This shaft carries one upper arm of an overhead picking robot and turns in two taper roller bearings, 60 x 85 x 17 mm, whose inner rings start 17.5 and 37.5 mm behind the arm's mounting face, with a 0.5 mm shim after the second. The arm needs the ISO 9409-1-63-7-M6 pattern with four more M6 between its holes, a 6 mm dowel and a recess for its 40 mm pilot, 4 mm long; a lip seal for an 80 mm shaft sits 6 to 16 mm behind the face, and at 55 mm a gear carrier joins with a 28 mm pilot 4 mm long, six M8 on a 44 mm circle and a 6 mm dowel. It passes 400 N m at peak while the arm tilts it with up to 183 N m, in grease inside and splashes outside, and we need 450 a year.

The bearings and the seal set the diameters, so strength is no issue: 400 N m in the solid 60 mm middle is about 9 MPa in shear. I turn it from 42CrMo4, which can be induction hardened under the seal's lip and ground there and on the bearing seats.

The seats are 60.02 mm, for a light press. Between the 80 mm seal track and the first bearing a 68 mm step, 1.5 mm long, backs the inner ring alone.

The arm's M6 holes reach out to a radius of 34.5 mm, which is more than the 68 mm step has. They are therefore tapped 11.5 mm and drilled 13.5 mm deep, and end inside the 16 mm long collar. The M8 holes at the other end are tapped 16 mm deep, two diameters. Both recesses are 6 mm deep, so neither pilot touches bottom.

The part in FreeCAD (millimetres):

```python
"""Output shaft."""

import math
import FreeCAD as App
import Part
from FreeCAD import Vector

SNUG = 0.01
EDGE, LEAD = 0.5, 1  # broken edges, lead-ins
PITCH = {3: 0.5, 4: 0.7, 5: 0.8, 6: 1, 8: 1.25, 10: 1.5, 16: 2}
TAP_DRILL = {3: 2.5, 4: 3.3, 5: 4.2, 6: 5, 8: 6.8, 10: 8.5, 16: 14}
OUTPUT_AT = 27
OUT_SEAL = (80, 100, 10)
TAPER = (60, 85, 17)
SHIM = (60.1, 75, 0.5)  # DIN 988; its thickness is chosen at assembly, to preload the taper bearings
TAPER_AT = 44.5
TAPER_RIB = 3
OUT_PCD, OUT_PILOT, OUT_PILOT_L, OUT_DEPTH, OUT_HOLES = 63, 40, 6, 11.5, 8  # ISO 9409-1-63-7-M6, with four more M6 between its holes
CONE_SHOULDER, CONE_STEP = 68, 1.5
DOWEL_D = 6
DOWEL_L = 12
ARM_DOWEL_DEPTH = 8
CARRIER_AT = TAPER_AT + 2 * TAPER[2] + TAPER_RIB + SHIM[2]
CARRIER_PILOT = 28
CARRIER_PCD = 44
CARRIER_SCREWS = 6
CARRIER_DEPTH = 16
CARRIER_DOWEL = 60
UP, DOWN = Vector(0, 0, 1), Vector(0, 0, -1)


def polar(radius, angle):
    return radius * math.cos(math.radians(angle)), radius * math.sin(math.radians(angle))


def spaced(count, start=0):
    return [start + 360 * i / count for i in range(count)]


def circle_of(diameter, angles, z=0):
    return [Vector(*polar(diameter / 2, angle), z) for angle in angles]


def half_section(*corners):
    """The section of a turned piece, from its corners: (diameter, z), or (diameter, z, chamfer)."""
    points = [Vector(corner[0] / 2, 0, corner[1]) for corner in corners]
    outline = []
    for i, (corner, point) in enumerate(zip(corners, points)):
        neighbours = points[i - 1], points[(i + 1) % len(points)]
        outline += [point + (n - point).normalize() * corner[2] for n in neighbours] if corner[2:] else [point]
    return Part.Face(Part.makePolygon(outline + [outline[0]]))


def blind(diameter, depth, spot, direction):
    """A hole that goes from spot into the part, along direction."""
    return Part.makeCylinder(diameter / 2, depth, spot, direction)


def drilled_depth(size, depth):
    return depth + 2 * PITCH[size]


def tapped(size, depth, spot, direction):
    """A tapped hole that goes from spot along direction, with its core hole beyond."""
    thread = blind(size, depth, spot, direction)
    core = blind(TAP_DRILL[size], drilled_depth(size, depth), spot, direction)
    return thread.fuse(core).removeSplitter()


OUT_DOWEL, *OUT_ANGLES = spaced(OUT_HOLES) + spaced(4, 180 / OUT_HOLES)
CARRIER_ANGLES = spaced(CARRIER_SCREWS, 30)

length, shoulder = CARRIER_AT - OUTPUT_AT, TAPER_AT - OUTPUT_AT
shaft = half_section(
    (OUT_SEAL[0], 0, EDGE), (OUT_SEAL[0], shoulder - CONE_STEP, LEAD), (CONE_SHOULDER, shoulder - CONE_STEP),
    (CONE_SHOULDER, shoulder), (TAPER[0] + 2 * SNUG, shoulder), (TAPER[0] + 2 * SNUG, length, LEAD), (CARRIER_PILOT, length, EDGE),
    (CARRIER_PILOT, length - OUT_PILOT_L), (0, length - OUT_PILOT_L), (0, OUT_PILOT_L), (OUT_PILOT, OUT_PILOT_L), (OUT_PILOT, 0, EDGE),
).revolve(Vector(0, 0, 0), Vector(0, 0, 1), 360)

holes = [tapped(6, OUT_DEPTH, spot, UP) for spot in circle_of(OUT_PCD, OUT_ANGLES)]
holes += [blind(DOWEL_D, ARM_DOWEL_DEPTH, spot, UP) for spot in circle_of(OUT_PCD, [OUT_DOWEL])]
holes += [blind(DOWEL_D, DOWEL_L / 2, spot, DOWN) for spot in circle_of(CARRIER_PCD, [CARRIER_DOWEL], length)]
holes += [tapped(8, CARRIER_DEPTH, spot, DOWN) for spot in circle_of(CARRIER_PCD, CARRIER_ANGLES, length)]

result = shaft.cut(holes)
Part.show(result)
```
